- Holds the swivel bearings of a steered front wheel and closes its housing from below. Datum: the housing's lower face, z up; mm.
- Housing: seat 112 across, 7 deep, then 111; four M4 on a 119.5 circle. Sealed by an O-ring 109 x 1.5.
- Stem: 40 in the bearings, 50 in the seal. Two taper roller bearings 40 x 68 x 19, set by a 58 mm nut above them; shaft seal 50 x 72 x 8 below.
- Fork: its top is at z = −23 and turns endlessly.
- Motor unit above, from z = 60: 96 across, with a 76 spigot 3 long and four M4 on an 86 circle.
- Load: 830 N upright, and 580 N sideways at the ground, 258 below the bearings' middle.
- Wet grass. Two per machine, 600 yearly.

Everything here is round and on one axis, and the bearing seats must line up, so it is turned from 6061-T6 bar and anodised with the seats masked.

- **Bearings:** a 6 mm land, 61 mm in bore, separates them, with the backs of their outer rings against it. The load lines then spread to about 36 mm, so the lower bearing takes 580 × (258 + 18) / 36 = 4.4 kN.
- **Seats:** 67.98 mm, a light press.
- **Flange:** 130 mm across and 15 mm thick below the housing, which leaves 8 mm to the fork. The screw heads are sunk 4.5 mm into it. The seal sits in its lower end.
- **Spigot:** 111.8 mm, with a 2.1 mm groove for the O-ring.
- **Body:** 96 mm across, the same as the motor unit. Its top is bored to 76 mm, which clears the nut and centres the motor unit; the M4 threads sit in the middle of that 10 mm wall.

The model, in CadQuery:

```python
"""Bearing carrier. Here z runs up from the ground, and the housing's lower face, the brief's datum, lies at z = 240."""

import cadquery as cq

PITCH = {3: 0.5, 4: 0.7, 5: 0.8, 6: 1, 8: 1.25, 10: 1.5, 12: 1.75, 16: 2}
CLEAR = {3: 3.4, 4: 4.5, 5: 5.5, 6: 6.6, 8: 9, 10: 11, 12: 13}
BREAK = 0.5  # lead-in on every turned edge
TIGHT = 0.02

TAPER = (40, 68, 19)  # ISO 355 32008
SEAL = (50, 72, 8)  # DIN 3760
HOUSING_SEAT = 112
HOUSING_Z = (240, 366)
RIM_PCD = 119.5
CAP_D = 130
COUNTERBORE = (8, 4.5)
CARRIER_Z, CARRIER_TOP, BODY_D, BODY_PCD, BODY_PILOT = 225, 300, 96, 86, 76
LOWER_Z, UPPER_Z = 255, 261  # the backs of the two outer rings
STEM_NUT_Z = UPPER_Z + TAPER[2]
SPIGOT_L = 6.5
GROOVE_D = 109.6
GROOVE_W = 2.1
GROOVE_Z = HOUSING_Z[0] + 2.5

SPIGOT_R = HOUSING_SEAT / 2 - 0.1
SPIGOT_TOP = HOUSING_Z[0] + SPIGOT_L
RING_R = (TAPER[1] - TIGHT) / 2
SHOULDER_R = 61 / 2
SEAL_TOP = CARRIER_Z + 9
PILOT_Z = STEM_NUT_Z - 3

# Half section: up the outside and down the bore
CARRIER = [
    (CAP_D / 2, CARRIER_Z),
    (CAP_D / 2, HOUSING_Z[0]),
    (SPIGOT_R, HOUSING_Z[0]),
    (SPIGOT_R, GROOVE_Z),
    (GROOVE_D / 2, GROOVE_Z),
    (GROOVE_D / 2, GROOVE_Z + GROOVE_W),
    (SPIGOT_R, GROOVE_Z + GROOVE_W),
    (SPIGOT_R, SPIGOT_TOP),
    (BODY_D / 2, SPIGOT_TOP),
    (BODY_D / 2, CARRIER_TOP),
    (BODY_PILOT / 2, CARRIER_TOP),
    (BODY_PILOT / 2, PILOT_Z),
    (RING_R, PILOT_Z),
    (RING_R, UPPER_Z),
    (SHOULDER_R, UPPER_Z),
    (SHOULDER_R, LOWER_Z),
    (RING_R, LOWER_Z),
    (RING_R, SEAL_TOP),
    (SEAL[1] / 2, SEAL_TOP),
    (SEAL[1] / 2, CARRIER_Z),
]

# Outside corners that get the lead-in; the groove's edges stay sharp
LEAD_INS = [
    (CAP_D / 2, CARRIER_Z),
    (CAP_D / 2, HOUSING_Z[0]),
    (SPIGOT_R, SPIGOT_TOP),
    (BODY_D / 2, CARRIER_TOP),
    (BODY_PILOT / 2, CARRIER_TOP),
    (RING_R, PILOT_Z),
    (SHOULDER_R, UPPER_Z),
    (SHOULDER_R, LOWER_Z),
    (RING_R, SEAL_TOP),
    (SEAL[1] / 2, CARRIER_Z),
]


def has_lead_in(edge):
    return edge.geomType() == "CIRCLE" and any(
        abs(edge.radius() - r) < 0.01 and abs(edge.Center().z - z) < 0.01 for r, z in LEAD_INS
    )


carrier = (
    cq.Workplane("XZ")
    .polyline(CARRIER)
    .close()
    .revolve(360, (0, 0, 0), (0, 1, 0))
    .edges()
    .filter(has_lead_in)
    .chamfer(BREAK)
)

# Counterbored screw holes in the rim, from below
carrier = (
    carrier.faces("<Z")
    .workplane(origin=(0, 0, CARRIER_Z))
    .polarArray(RIM_PCD / 2, 45, 360, 4)
    .cboreHole(CLEAR[4], *COUNTERBORE)
)

# Blind threads, with the tap drill's hole running on below them
carrier = (
    carrier.faces(">Z")
    .workplane(origin=(0, 0, CARRIER_TOP))
    .polarArray(BODY_PCD / 2, 45, 360, 4)
    .cboreHole(4 - PITCH[4], 4, 11, 11 + 2.5 * PITCH[4])
)

result = carrier
```
